An underwater arm's wrist turns in a paired angular-contact bearing, which needs its two inner rings clamped together. Datum: the bearing's rear face.

- Shaft thread M20 × 1. It stops 1.2 short of the face, and the shaft ends 9.5 behind it.
- Inner ring 20 to 26 across; the outer ring starts at 26.2 and must stay free.
- A circlip, 1.5 thick and 32 inside, lies on the outer ring in a 37 mm bore.
- A fixed wall stands 11 behind the face.
- Clamping force about 3 kN, and it mustn't work loose as the wrist turns both ways.
- To be tightened with an ordinary socket from the shaft's end.
- Dry space behind seals. Ten a year.

A standard slotted bearing nut for this thread is 32 across, as wide as the circlip's opening, and takes no ordinary socket, so this is a slim nut locked by adhesive. It is turned from 24 mm hexagon bar in free-cutting 303, which brings the socket's flats with it. Thread and bearing face are cut in one chucking, so the face runs square and doesn't tilt the rings.

It is 6 mm thick and keeps 4.8 mm of thread engaged. At 12 N m it clamps with about 12 / (0.2 × 0.020) = 3 kN.

The last 2 mm are a round collar, 23.6 across. It bears on the inner ring only, and it keeps the hexagon behind the 1.5 mm circlip, so the socket never has to enter the clip. The hexagon's corners are turned down to 27.

The model, in CadQuery:

```python
"""Wrist nut. z runs along the shaft toward the bearing, whose rear face lies at z = 208."""

from math import cos, pi
import cadquery as cq

WRIST_BEARING = (208, 226)
WRIST_THREAD, WRIST_NUT_D, WRIST_NUT_L, WRIST_NUT_FLATS, WRIST_NUT_COLLAR = (20, 1), 27, 6, 24, (23.6, 2)


def turn(profile):
    """Revolves a half section of (radius, z) about z."""
    return cq.Workplane("XZ").polyline(profile).close().revolve(360, (0, 0), (0, 1))


def hexagon(flats, z0, z1):
    return cq.Workplane("XY").workplane(offset=z0).polygon(6, flats / cos(pi / 6)).extrude(z1 - z0)


WRIST_NUT_Z = (WRIST_BEARING[0] - WRIST_NUT_L, WRIST_BEARING[0])
WRIST_NUT_STEP = WRIST_NUT_Z[1] - WRIST_NUT_COLLAR[1]
WRIST_NUT = [(WRIST_THREAD[0] / 2, WRIST_NUT_Z[0]), (WRIST_NUT_D / 2 - 0.5, WRIST_NUT_Z[0]), (WRIST_NUT_D / 2, WRIST_NUT_Z[0] + 0.5), (WRIST_NUT_D / 2, WRIST_NUT_STEP),
             (WRIST_NUT_COLLAR[0] / 2, WRIST_NUT_STEP), (WRIST_NUT_COLLAR[0] / 2, WRIST_NUT_Z[1]), (WRIST_THREAD[0] / 2, WRIST_NUT_Z[1])]

result = turn(WRIST_NUT).intersect(hexagon(WRIST_NUT_FLATS, *WRIST_NUT_Z))
```
